This is the floor of a pallet carrier: it ties the frame together and is the track for a parked shuttle, its top level with the aisle rails. From its centre, end frames stand at x ±1,189 mm and side plates at y ±657 mm; between x ±630 mm it may reach towards rails at y ±670 mm. Shuttle wheels roll along y at x 430 to 480 mm on both sides, with 4.2 kN each, beside upright plates at x 505 mm. Through it pass two chains 34 mm wide at x ±533 mm, down to sprockets at y -200 mm; a gearmotor and cables between x -690 and -1,090 mm; cables at x 700 mm; a 210 mm sheave at x 849 mm; two more that lie nearly flat at (185, ±106), on a bracket welded under the floor at x 395 mm; and a tether that rises near the middle and leaves along y, over slides at y ±485 mm. Guide rollers bolt on with M10 at (±910, ±628.5), M18 x 1 sensors at (-160, 318) and (-240, 404). We build 50 a year.

One laser-cut sheet of 8 mm S355 does the job, but for two edges that need a bar beneath, since every neighbour asks for an outline or a hole and none for height. At 50 a year a changed opening costs only a changed cutting file.

The wheel track settles the thickness. A wheel's middle is 50 mm from the upright plate that supports the floor. With about 150 mm of plate sharing 4.2 kN, the stress is 4,200 × 50 / (150 × 8²/6) = 131 MPa. The worst place is the free edge at y ±665 mm, which each wheel crosses on its way out: there only about 75 mm of plate shares the load, and the stress is 4,200 × 50 / (75 × 8²/6) = 263 MPa. S355 yields at 355 MPa, a margin of 1.35, but the upright plate is welded on here and the load returns with every wheel. Such a weld stands about 80 MPa for 2 million crossings, so at 263 MPa it lasts 2,000,000 × (80/263)³ = 56,000, or 14,000 pallets with four wheels a side. The bare edge is too weak: a flat bar of 40 x 8 mm must be welded on edge under each, from x -560 to 560 mm. Even alone it takes the wheel at 4,200 × 50 / (8 × 40²/6) = 98 MPa, and it keeps the bending out of the weld. Farther in, 131 MPa allows 455,000 crossings, or 114,000 pallets; whether that is enough must be settled with the buyer. The large openings stop at x ±390 mm, so 40 mm of plate remains beside the tread.

In the bay the plate widens to 1,330 mm, which leaves the wheels a gap of only 5 mm to the rail. The tether's opening has a narrower arm out to y ±510 mm for the slides. The guide rollers' holes are slots with 4 mm of extra length across the aisle, to set their play. The sensors screw into threads in the plate itself.

The part in FreeCAD (millimetres):

```python
"""Base plate."""

import FreeCAD as App
import Part
from FreeCAD import Vector

SIDES = (-1, 1)
PLATE = 8
COVER = 3
CLEAR = {4: 4.5, 5: 5.5, 6: 6.6, 8: 9, 10: 11, 12: 13.5, 14: 15.5, 16: 17.5}
RAIL_INNER = 670
SKATE_X = 45
SKATE_L = 200
HALF_L, HALF_W, BAY = 1200, 665, 630
BELLY_Y = 510
INSIDE_Y = HALF_W - PLATE
FRAME_X = HALF_L - COVER - PLATE
GUIDE_X, GUIDE_D, GUIDE_PLAY = 910, 80, 1.5  # the rails are welded to a gauge bar, within 1
GUIDE_Y = RAIL_INNER - GUIDE_D / 2 - GUIDE_PLAY
CHAIN_X = 533
CONVEYOR_Y = -200
PARKED_SENSORS = [(-160, 318), (-240, 404)]
REEL_X = 945
TETHER_D = 12
SHEAVE_R = 8 * TETHER_D
SHEAVE_RIM = 105
FAIRLEAD_LEG_X = 395
FIRST_SHEAVE = Vector(REEL_X - SHEAVE_R, 0, -PLATE)
TRAY_Y = (150, 452)
RISER_X = 700


def rect(u0, u1, v0, v1, r=0):
    """A rectangle between two corners, as thick as the plate."""
    box = Part.makeBox(abs(u1 - u0), abs(v1 - v0), PLATE, Vector(min(u0, u1), min(v0, v1), -PLATE))
    if r:
        box = box.makeFillet(r, [e for e in box.Edges if e.BoundBox.ZLength > PLATE / 2])
    return box


def slot(x, y, length, width):
    """A slot along y, as thick as the plate."""
    r = width / 2
    h = length / 2 - r
    a, b = Vector(x + r, y - h, -PLATE), Vector(x + r, y + h, -PLATE)
    c, d = Vector(x - r, y + h, -PLATE), Vector(x - r, y - h, -PLATE)
    wire = Part.Wire([
        Part.LineSegment(a, b).toShape(),
        Part.Arc(b, Vector(x, y + h + r, -PLATE), c).toShape(),
        Part.LineSegment(c, d).toShape(),
        Part.Arc(d, Vector(x, y - h - r, -PLATE), a).toShape(),
    ])
    return Part.Face(wire).extrude(Vector(0, 0, PLATE))


def holes(d, points):
    return [Part.makeCylinder(d / 2, PLATE, Vector(u, v, -PLATE)) for u, v in points]


plate = rect(-FRAME_X, FRAME_X, -INSIDE_Y, INSIDE_Y)
plate = plate.fuse(rect(-BAY, BAY, -HALF_W, HALF_W)).removeSplitter()

cuts = [
    rect(-1150, -660, -440, 446, 20),  # well for the conveyor drive
    rect(RISER_X - 35, RISER_X + 35, TRAY_Y[0], 446, 20),  # cables rise here
    rect(FIRST_SHEAVE.x - SHEAVE_RIM - 6, FIRST_SHEAVE.x + SHEAVE_RIM + 6, -14, 14, 6),
    rect(FIRST_SHEAVE.x - 29, FIRST_SHEAVE.x + 29, -200, 26, 6),  # for the sheave's hub, and its spanner
    rect(SKATE_X - SKATE_L / 2 - 5, FAIRLEAD_LEG_X - 5, -430, 430, 20),  # the tether comes up here
    rect(SKATE_X - SKATE_L / 2 - 5, SKATE_X + SKATE_L / 2 + 5, -BELLY_Y, BELLY_Y, 3),  # for the cable slides
]
for y0, y1 in ((-430, -60), (60, 280)):
    cuts.append(rect(-390, -110, y0, y1, 30))  # hand holes under the shuttle
for s in SIDES:
    cuts.append(rect(s * (CHAIN_X - 19.5), s * (CHAIN_X + 19.5), -505, CONVEYOR_Y + 65, 6))
    for t in SIDES:
        cuts.append(slot(s * GUIDE_X, t * GUIDE_Y, CLEAR[10] + 4, CLEAR[10]))
cuts += holes(18, PARKED_SENSORS)

result = plate.cut(cuts).removeSplitter()
Part.show(result)
```
